Cross-members hold up the cargo deck of a small rover between two inner walls. Datum: the member's middle, on the walls' top flanges.

- The deck's underside lies 31.75 mm above the flanges and rests on the member.
- M6 nuts in the flanges at 192 mm to each side; the welded walls may put them 1 mm out. The screws have 13.6 mm flanged heads, and nothing may stand above the top face.
- Worst load: 150 kg on one member, at mid-span.
- It comes out when the battery is changed, by hand tool from above.
- Inside the hull, dry to damp.
- 160 a year.

The gap of 31.75 mm is a stock size of square tube, so I fill it with one and need no packing. 6063-T6 with 2 mm walls and rounded corners has a section modulus of 2,145 mm³. With 1,470 N in the middle of the 384 mm between screws, the moment is 141 N m and the stress 66 MPa, about a third of yield. It sags 0.7 mm.

A folded channel would also carry this, but each would need bending; the tube is only sawn to 420 mm and drilled in a jig.

The screws sit inside. At each end a 16 mm hole in the top wall lets the 13.6 mm head through, and a 9 mm hole in the bottom wall lets it clamp. So the top stays flat for the deck, and the screw squeezes one wall instead of crushing the tube. The 9 mm holes also give 1.5 mm of play for the welded walls.

CAD program (FreeCAD, mm):

```python
"""Deck bearer. It lies along x, and z = 0 is its mid-height, 15.875 mm above the walls' flanges."""

import FreeCAD as App
import Part
from FreeCAD import Vector

WIDE_HOLE = 9
SIDES = (-1, 1)
BEARER = 31.75
BEARER_WALL = 2
BEARER_R = 2.5
BEARER_SCREW_X = 192
BEARER_L = 420
BEARER_ACCESS_D = 16
Z = Vector(0, 0, 1)


def holes(shape, points, way, d, depth):
    return shape.cut([Part.makeCylinder(d / 2, depth, p, way) for p in points])


def rounded_bar(size, length, r):
    bar = Part.makeBox(length, size, size, Vector(-length / 2, -size / 2, -size / 2))
    return bar.makeFillet(r, [e for e in bar.Edges if e.BoundBox.XLength > length / 2])


def square_tube(size, length):
    outer = rounded_bar(size, length, BEARER_R)
    inner = rounded_bar(size - 2 * BEARER_WALL, length, BEARER_R - BEARER_WALL)
    return outer.cut(inner)


p = square_tube(BEARER, BEARER_L)
seats = [Vector(s * BEARER_SCREW_X, 0, BEARER / 2) for s in SIDES]
p = holes(p, seats, -Z, WIDE_HOLE, BEARER)
p = holes(p, seats, -Z, BEARER_ACCESS_D, BEARER_WALL)

result = p
Part.show(result)
```
